Design the pin that springs out of a blown fuse link and pushes the switch's trip flap. Depths run inwards from the link's end face, where its tip rests.

It slides in a 15 mm bore, which is cylindrical from 1.4 mm depth and ends at 10 mm, and must stop there after 30 mm of travel. Behind lies a housing with a 19 mm bore, its floor at 43 mm, with a 1 mm inner corner radius. Assembly pushes the pin in by 0.5 mm.

A spring 12.4 mm across pushes on the pin at 9.5 mm depth, with 82 N falling to 16 N. Until release, a live 0.25 mm wire holds it: a hairpin, 4.5 mm over its legs, round a ceramic rod 4 mm thick and 12 mm long, cemented across the pin at 6.5 mm depth. The wire must not touch metal.

An O-ring, 12 × 1.5 mm, is pushed on over the tip last, centred at 2.3 mm. It must keep water out.

The pin is turned from free-cutting brass, then reversed, hollowed and cross-drilled, and nickel-plated. Its body is 14.9 mm across, for 0.1 mm of play.

A collar 18.6 mm across and 2.5 mm thick has its front face at 40 mm depth, so it meets the end of the bore after 30 mm. The pin ends at 42.5 mm, which leaves the 0.5 mm for assembly. A 0.6 mm chamfer at the back lets it go in that far, to within 0.02 mm, past the housing's corner radius.

A 13 mm bore takes the spring down to 9.5 mm depth. From there a 6 mm pocket runs to 3 mm depth and gives the hairpin 0.75 mm of air on each side. The ceramic rod sits in a 4.1 mm cross hole, with nearly 3 mm of bearing at each end.

That hole lies behind the O-ring and the tip is closed, so water has no way in through the pin. The ring's groove is 12.4 mm across. The tip in front of it is only 13 mm, so the ring slips over.

The model, in CadQuery:

```python
"""Striker pin. Hollow pin, with its closed tip at z = 0. The tip meets the trip flap of the switch."""

import cadquery as cq

STROKE = 30
PIN_D, PIN_BORE, PIN_HEAD_L = 15, 13, 9.5
PIN_COLLAR_D, PIN_COLLAR_L, PIN_PLAY, CHAMFER = 18.6, 2.5, 0.1, 0.3
POCKET_D, POCKET_AT = 6, 3  # blind room for the bight of the holding wire
CROSS_HOLE_D = 4.1
CROSS_AT = 6.5
GUIDE_L = 10
RING_AT, RING_GROOVE_D, RING_GROOVE_W = 2.3, 12.4, 2
TIP_D = 13
PIN_L = GUIDE_L + STROKE + PIN_COLLAR_L


def sleeve(outer_d, bore, length):
    return cq.Workplane("XY").circle(outer_d / 2).circle(bore / 2).extrude(length)


pin = (
    cq.Workplane("XY")
    .circle(TIP_D / 2)
    .extrude(RING_AT)
    .faces("<Z")
    .edges()
    .chamfer(2 * CHAMFER)
    .faces(">Z")
    .workplane()
    .circle((PIN_D - PIN_PLAY) / 2)
    .extrude(PIN_L - RING_AT)
    .faces(">Z")
    .workplane(offset=-PIN_COLLAR_L)
    .circle(PIN_COLLAR_D / 2)
    .extrude(PIN_COLLAR_L)
    .faces(">Z")
    .workplane()
    .cboreHole(POCKET_D, PIN_BORE, PIN_L - PIN_HEAD_L, PIN_L - POCKET_AT)
)
pin = pin.faces(">Z").edges(cq.selectors.RadiusNthSelector(0)).chamfer(CHAMFER)
pin = pin.faces(">Z").edges(cq.selectors.RadiusNthSelector(-1)).chamfer(2 * CHAMFER)  # clears the housing's corner
pin = pin.cut(sleeve(PIN_D, RING_GROOVE_D, RING_GROOVE_W).translate((0, 0, RING_AT - RING_GROOVE_W / 2)))

cross_hole = cq.Workplane("XZ", origin=(0, 0, CROSS_AT)).circle(CROSS_HOLE_D / 2).extrude(PIN_D, both=True)

result = pin.cut(cross_hole)
```
